At the driven end of a flail mower, one plate must carry the rotor, the belt drive and the hood's end. Take places as (rearward, upward) in mm from the rotor's axis, 165 mm above ground. The rotor is longer than the hood and is lifted in from below with its 25 mm stub through the plate; a 40 mm sleeve is then slid on from outside. Its housing has five M8 bolts on an 80 mm circle: four at 45°, and one straight below the axis that holds a cover in the rotor's way in. The pulley shaft lies 273 mm up a line that leans back 20°, and moves 20 mm down and 12 mm up it; its 62 mm bearing and seal go in from outside. Two M12 carriage bolts with 12 mm square necks stand 58 mm either side. A belt cover of 108 mm radius round that shaft lands on the plate. An M8 roller pivot, M10 skid bolts and a 10 mm rod sit at (105, -41), (-258, -113), (112, -113) and (-325, -7). An M8 bolt sets the roller's height; it stands 52 mm from the pivot, rearward and 12° or 42° below level. Volume: 1,000 yearly.

The rotor's way in shapes the lower half. A 30 mm slot, open at the bottom edge, passes the 25 mm stub with 2.5 mm each side, and ends in a 46 mm hole that clears the 40 mm sleeve by 3 mm. The bearing housing bolts across the slot and ties its two sides together. A separate cover, 29 mm wide and as thick as the plate, then fills the slot below the hole, so that the flails can't throw stones out through it; the mower must not run without it.

Above, the plate rises to a crown of 120 mm radius round the pulley shaft, 12 mm more than the cover needs. Straight edges run from the crown down to the foot.

The shaft's opening is a slot 66 mm wide and 94 mm long, along the belt line. It passes the 62 mm bearing and seal, and clears the shaft over its whole travel. Two 12.5 mm square holes stop the carriage bolts from turning, so only the nuts need a spanner.

The plate is 6.35 mm S235. The laser cuts slots, squares and round holes in one setting, and the plate is then welded to the hood.

The model, in CadQuery:

```python
"""Drive side plate: x runs rearward from the rotor's axis, y up from the ground (the axis is at y = 165) and z outward from the hood."""

import math
import cadquery as cq

PLATE = 6.35
CLEAR = {6: 6.6, 8: 9, 10: 11, 12: 13, 16: 18}  # clearance holes
AXIS_Z = 165
TILT, CENTRES = 20, 273  # the belt line leans back from the rotor to the cross shaft


def on_belt(u, v):
    """The side outline's point v up the belt line and u behind it."""
    t = math.radians(TILT)
    return u * math.cos(t) + v * math.sin(t), AXIS_Z - u * math.sin(t) + v * math.cos(t)


def polar(r, angle, about=(0, 0)):
    return about[0] + r * math.cos(math.radians(angle)), about[1] + r * math.sin(math.radians(angle))


SHAFT_Y, SHAFT_Z = on_belt(0, CENTRES)
SIDE_FOOT = [(170, 108), (128, 36), (-351, 36), (-351, 183)]
SPARE_HOLES = [(-175, 249), (-175, 197)]
DRIVE_HOLES, CROWN_HOLE = [(-34, 413), (5, 467)], (198, 451)
CROWN_R = 120
TRAVEL = 40  # of the belt adjustment; half of it slackens the belts for changing
ROD_AT = (-325, 158)
ROD_D = 10
SKID_BOLTS = [(-258, 52), (112, 52)]
PIVOT, SETTING_R, SETTINGS = (105, 124), 52, (-12, -42)
UNIT_PCD = 80
GATE_W, GATE_HOLE = 30, 46
B6007 = (35, 62, 14)
TENSION_BOLT = 58


def tangent(point, centre, r, side):
    """Where a line from the point touches a circle."""
    way = math.degrees(math.atan2(point[1] - centre[1], point[0] - centre[0]))
    return polar(r, way + side * math.degrees(math.acos(r / math.dist(point, centre))), centre)


UNIT_BOLTS = [polar(UNIT_PCD / 2, 45 + 90 * k, (0, AXIS_Z)) for k in range(4)]
SETTING_HOLES = [polar(SETTING_R, a, PIVOT) for a in SETTINGS]
CROWN = [tangent(SIDE_FOOT[-1], (SHAFT_Y, SHAFT_Z), CROWN_R, -1), tangent(SIDE_FOOT[0], (SHAFT_Y, SHAFT_Z), CROWN_R, 1)]

plate = (
    cq.Workplane("XY")
    .polyline(SIDE_FOOT + CROWN[:1])
    .threePointArc((SHAFT_Y, SHAFT_Z + CROWN_R), CROWN[1])
    .close()
    .extrude(PLATE)
)
plate = plate.edges("|Z").edges("<X").fillet(45)
plate = plate.edges("|Z").edges(cq.selectors.BoxSelector((120, 30, -1), (180, 115, PLATE + 1))).fillet(15)

for d, places in (
    (CLEAR[8], [*UNIT_BOLTS, PIVOT, *SETTING_HOLES]),
    (CLEAR[10], SKID_BOLTS + SPARE_HOLES + DRIVE_HOLES),
    (ROD_D + 0.5, [ROD_AT]),
    (CLEAR[6], [CROWN_HOLE]),
):
    plate = plate.cut(cq.Workplane("XY").pushPoints(places).circle(d / 2).extrude(PLATE))

# the rotor's stub goes in by this slot
gate = (
    cq.Workplane("XY")
    .center(0, AXIS_Z)
    .circle(GATE_HOLE / 2)
    .extrude(PLATE)
    .union(cq.Workplane("XY").center(0, AXIS_Z / 2).rect(GATE_W, AXIS_Z).extrude(PLATE))
)

belt_adjustment = (
    cq.Workplane("XY", origin=(SHAFT_Y, SHAFT_Z, 0))
    .transformed(rotate=(0, 0, -TILT))
    .slot2D(TRAVEL - 12 + B6007[1] + 4, B6007[1] + 4, 90)
    .pushPoints([(-TENSION_BOLT, 0), (TENSION_BOLT, 0)])
    .rect(12.5, 12.5)
    .extrude(PLATE)
)

result = plate.cut(gate).cut(belt_adjustment)
```
